With the power off, staff move an actuator's rod by turning the motor's rear shaft with their fingers, 6 mm of travel to a turn; in service whatever sits on the shaft spins at up to 1,800 rpm in the open. The shaft is 5 mm in diameter and stands 16 mm out of the motor's rear face, with a flat 0.5 mm deep from 3 mm to its end, and screw heads on a 31 mm square stand 1.5 mm proud of that face. There is room for 40 mm behind the motor, and 3,000 a year are needed, for dry indoor use.

Because it spins in the open, the knob is plain and round, with no crank, and nothing sticks out of it. I turn it from 6061-T6, which keeps it light on the motor's shaft.

The head is 16 mm in diameter and 12 mm long, enough for two fingers, with 0.8 mm chamfers. A 13 mm hub, 10 mm long, carries it clear of the motor; the hub starts 2 mm off the rear face, so it cannot rub.

The 5 mm bore is 15.5 mm deep. The shaft fills 14 mm of it and never bottoms, so the 2 mm gap is set freely at assembly. An M3 set screw in the hub, 7 mm from the motor's face, presses on the flat, and a screw 4 mm long ends 0.5 mm below the hub's surface. In all, the knob reaches 24 mm behind the motor.

The model, in build123d:

```python
"""Knob.

z = 0 is the hub's end, 2 mm behind the motor's rear face, and z points away from the motor. The set screw's side, +y, is called above.
"""

from build123d import *

EDGE = 0.3  # chamfer of the hub's end and the mouth of the bore
M3 = 3
STUB_D = 5
SHAFT_D = STUB_D
SHAFT_REAR = 16
KNOB_D, KNOB_HEAD, KNOB_CHAMFER = 16, 12, 0.8
KNOB_HUB_D = 13
KNOB_HUB = 10
KNOB_GAP = 2
KNOB_SCREW_AT = 5
KNOB_BORE_DEPTH = SHAFT_REAR - KNOB_GAP + 1.5
ON_BASE = (Align.CENTER, Align.CENTER, Align.MIN)
CUT = Mode.SUBTRACT


def cylinder(d, z0, z1, mode=Mode.ADD):
    """A round feature from z0 to z1, on the axis or at each open location."""
    with Locations((0, 0, z0)):
        Cylinder(d / 2, z1 - z0, align=ON_BASE, mode=mode)


def drill_point(d, z, way=1):
    """The 118 degree cone under a drilled hole whose full diameter ends at z."""
    with Locations(Location((0, 0, z), (0 if way > 0 else 180, 0, 0))):
        Cone(d / 2, 0, 0.3 * d, align=ON_BASE, mode=CUT)


def top_hole(d, z, inner, outer):
    """A radial hole from above, between two radii."""
    with Locations(Location((0, inner, z), (-90, 0, 0))):
        Cylinder(d / 2, outer - inner, align=ON_BASE, mode=CUT)


def rims(builder, *circles):
    """The circular edges given as (diameter, z)."""
    round_edges = builder.edges().filter_by(GeomType.CIRCLE)
    return [e for e in round_edges for d, z in circles if abs(e.radius - d / 2) < 1e-4 and abs(e.arc_center.Z - z) < 1e-4]


length = KNOB_HUB + KNOB_HEAD
with BuildPart() as knob:
    cylinder(KNOB_HUB_D, 0, KNOB_HUB)
    cylinder(KNOB_D, KNOB_HUB, length)
    cylinder(SHAFT_D, 0, KNOB_BORE_DEPTH, CUT)
    drill_point(SHAFT_D, KNOB_BORE_DEPTH)
    chamfer(rims(knob, (KNOB_D, length), (KNOB_D, KNOB_HUB)), KNOB_CHAMFER)
    chamfer(rims(knob, (KNOB_HUB_D, 0), (SHAFT_D, 0)), EDGE)
    top_hole(M3, KNOB_SCREW_AT, 0, KNOB_HUB_D)

result = knob.part
```
